A toy robot's head turns in this bearing, which must hold 90 N of upward pull and 110 N of downward push; 30,000 are made a year. From the neck's axis, with z 0 at the seam under the head, an acetal journal of 34 mm passes through, its 38 mm flange lying below z -7.3, while the head's ABS collar rests at z 0 between 17.1 and 19.8 mm radius and carries a stop lug, 16 degrees wide and 2.6 mm deep, that must swing 50 degrees each way from the rear. The torso's frame offers two level seats at z -7 with pilot holes for 2.2 x 7 mm screws at (±24, ±6.5), y running to the rear, and for locating pegs a round hole at (24, 1.5) and a slot along x at (-24, 1.5), both 2.3 mm wide and 2.3 mm deep; the torso shell, with a 40 mm hole round the axis, begins at about z -2.9.

Push and pull arrive on opposite faces, so the part is a short tube on a plate. ABS serves, since the head turns slowly, but the collar then runs ABS on ABS and needs grease.

The tube is 39.3 mm outside at its top and bored 34.1 mm. A slot of 116 degrees, 2.8 mm deep, lets the lug swing and stops it at 50 degrees. The remaining top, about 200 mm², takes 110 N at 0.55 MPa.

On a pull the journal's flange bears under the 2.2 mm plate, and each of the four screws takes about 22 N. Two ribs, 2.4 mm wide and 1.8 mm high, stiffen the plate between the screws.

Two pegs of 2.2 mm locate it on the seats. They sit 1.5 mm off the middle, so the slot can only face the rear. The mould parts at the plate and needs no slide.

CAD program (CadQuery, mm):

```python
"""Neck ring."""

import math
import cadquery as cq

SIDES = (1, -1)  # the robot's left (+x) and right
DRAFT = 0.7
SMALL_SCREW = dict(d=2.2, length=7, pilot=1.75, clear=2.6, boss=4.6, bore=4.8)
HEAD_RANGE = 45
OVERTRAVEL = 5
CHEEK_X = 24
STOP_TAB_ANGLE = 16
STOP_HIGH = 2.6
JOURNAL_D = 34
RING_D = 39.4
RING_Z = -7
RING_T = 2.2
RING_SCREWS = [(s * CHEEK_X, t * 6.5) for s in SIDES for t in SIDES]
RING_PEGS, RING_PEG_D, RING_PEG_L = [(s * CHEEK_X, 1.5) for s in SIDES], 2.2, 2  # off the middle, so that the ring fits one way only


def slope(degrees):
    return math.tan(math.radians(degrees))


def sector(r, middle, angle, z0, z1):
    """A wedge about z that reaches past the ring."""
    angles = [math.radians(middle + t * angle / 2) for t in (-1, 0, 1)]
    points = [(0, 0)] + [(r * math.cos(a), r * math.sin(a)) for a in angles]
    return cq.Workplane("XY", origin=(0, 0, z0)).polyline(points).close().extrude(z1 - z0)


def lathe(*points):
    """A body of revolution about z from its section (r, z)."""
    return cq.Workplane("XZ").polyline(points).close().revolve(360, (0, 0, 0), (0, 1, 0))


bore = JOURNAL_D / 2 + 0.06

ring = (
    cq.Workplane("XY", origin=(0, 0, RING_Z))
    .rect(2 * RING_SCREWS[0][0] + 7, 2 * RING_SCREWS[0][1] + 7)
    .extrude(RING_T)
    .edges("|Z")
    .fillet(3)
)
plate = cq.Workplane("XY", origin=(0, 0, RING_Z)).circle(RING_D / 2 + 1.5).extrude(RING_T)
screw_holes = (
    cq.Workplane("XY", origin=(0, 0, RING_Z))
    .pushPoints(RING_SCREWS)
    .circle(SMALL_SCREW["clear"] / 2)
    .extrude(RING_T)
)
ring = ring.union(plate).cut(screw_holes)

ribs = (
    cq.Workplane("XY", origin=(0, 0, RING_Z + RING_T))
    .pushPoints([(0, s * (RING_SCREWS[0][1] - 0.8) / 2) for s in SIDES])
    .rect(2 * RING_SCREWS[0][0] + 6, 2.4)  # ribs between the screws
    .extrude(1.8)
)
ring = ring.union(ribs)

peg = lathe((0, 0), (0, -RING_PEG_L), (RING_PEG_D / 2 - 0.4, -RING_PEG_L), (RING_PEG_D / 2, 0.5 - RING_PEG_L), (RING_PEG_D / 2, 0))
for x, y in RING_PEGS:
    ring = ring.union(peg.translate((x, y, RING_Z)))

collar_r = (RING_D - 0.12) / 2
collar_h = -RING_Z - RING_T
collar = lathe((0, -collar_h), (collar_r + collar_h * slope(DRAFT), -collar_h), (collar_r, 0), (0, 0))
ring = ring.union(collar)

ring = ring.cut(lathe((0, RING_Z), (bore + 0.45, RING_Z), (bore + 0.07, RING_Z + 0.4), (bore, 0), (0, 0)))
ring = ring.cut(sector(RING_D, 90, 2 * (HEAD_RANGE + OVERTRAVEL) + STOP_TAB_ANGLE, -STOP_HIGH - 0.2, 1))

result = ring
```
